A mower's engine turns its cutter directly and also drives a generator by an A-section V-belt, 13 x 8 mm. This pulley sits on the engine's downward shaft, 25.4 mm with a 6.35 mm key, between the shaft's shoulder and the 50 mm end face of the cutter's hub, 30 mm below it; one bolt clamps the stack. The belt's middle runs 20 mm below the shoulder. At 2,300 rpm the engine must turn the generator, whose pulley has an 80 mm pitch diameter, at about 4,000 rpm and pass 2.4 kW. Side walls stand 116 mm from the shaft. Clippings and dust get in, and 200 are built a year.

The ratio asks for 80 x 4,000 / 2,300 = 139 mm. I take a 140 mm pitch diameter, which gives 4,025 rpm and an outside diameter of 146.6, well inside the walls.

Only the generator's power passes through this piece: 2,400 W / 241 rad/s = 10 N·m. The key presses on the keyway with about 11 MPa, so aluminium 6061-T6 is strong enough, and it turns quickly and adds little weight to the shaft.

The rim is 20 mm wide, with the groove in its middle. A 50 mm boss adds 10 mm towards the shoulder, which puts the belt in its plane and fills the 30 mm gap, so the clamping force goes straight through. The groove has 38 degree flanks and is 12 mm deep, which leaves 4 mm under the belt so that it wedges and never bottoms. The keyway is broached after turning.

CAD program (build123d, mm):

```python
"""Engine pulley. It stands on the cutter hub's end face at z = 0, with Z up; the shaft's shoulder is at z = 30 and the belt's middle at z = 10."""

import math
from build123d import *

HUB_KEYWAY = 3.3
CRANK_D = 25.4
CRANK_KEY = 6.35
BELT_W = 13
BELT_PITCH_H = 3.3
BELT_ANGLE = 38
GROOVE_DEPTH = 12
PULLEY_D = 140
PULLEY_W = 20
PULLEY_L = 30
CUTTER_HUB_D = 50


def discs(d, points, plane=Plane.XY):
    with BuildSketch(plane) as sketch:
        with Locations(*points):
            Circle(d / 2)
    return sketch.sketch


def outline(points, plane=Plane.XY):
    with BuildSketch(plane) as sketch:
        with BuildLine():
            Polyline(*points, close=True)
        make_face()
    return sketch.sketch


def half_section(points, blended=(), r=3):
    """A turned piece's section, as (radius, z) points; the blended corners are rounded on both sides of z = 0."""
    with BuildSketch(Plane.XZ) as section:
        add(outline(points))
        for x, y in mirrored_in_z(list(blended)):
            fillet(section.vertices().sort_by_distance((x, y, 0))[0], r)
    return section.sketch


def mirrored_in_z(points):
    return points + [(r, -z) for r, z in reversed(points)]


def keyway(w, reach):
    return outline([(0, -w / 2), (reach, -w / 2), (reach, w / 2), (0, w / 2)])


def make_keyed_hub(section, key, reach, *holes):
    with BuildPart() as hub:
        revolve(half_section(section), Axis.Z)
        extrude(keyway(key, reach), amount=200, both=True, mode=Mode.SUBTRACT)
        for d, places in holes:
            extrude(discs(d, places), amount=200, mode=Mode.SUBTRACT)
    return hub.part


def groove_half(depth, angle=BELT_ANGLE):
    return BELT_W / 2 - depth * math.tan(math.radians(angle / 2))


def pulley_section(pitch_d, bore, hub_d, length, angle=BELT_ANGLE):
    r, b, h, mid = pitch_d / 2 + BELT_PITCH_H, bore / 2, hub_d / 2, PULLEY_W / 2
    mouth, root = groove_half(0), groove_half(GROOVE_DEPTH, angle)
    groove = [(r, mid - mouth), (r - GROOVE_DEPTH, mid - root), (r - GROOVE_DEPTH, mid + root), (r, mid + mouth)]
    return [(b, 0.5), (b + 0.5, 0), (r - 0.5, 0), (r, 0.5), *groove, (r, PULLEY_W - 0.5), (r - 0.5, PULLEY_W), (h, PULLEY_W), (h, length - 0.5), (h - 0.5, length), (b + 0.5, length), (b, length - 0.5)]


ENGINE_PULLEY = pulley_section(PULLEY_D, CRANK_D, CUTTER_HUB_D, PULLEY_L)
CRANK_KEYWAY = CRANK_D / 2 + HUB_KEYWAY

result = make_keyed_hub(ENGINE_PULLEY, CRANK_KEY, CRANK_KEYWAY)
```
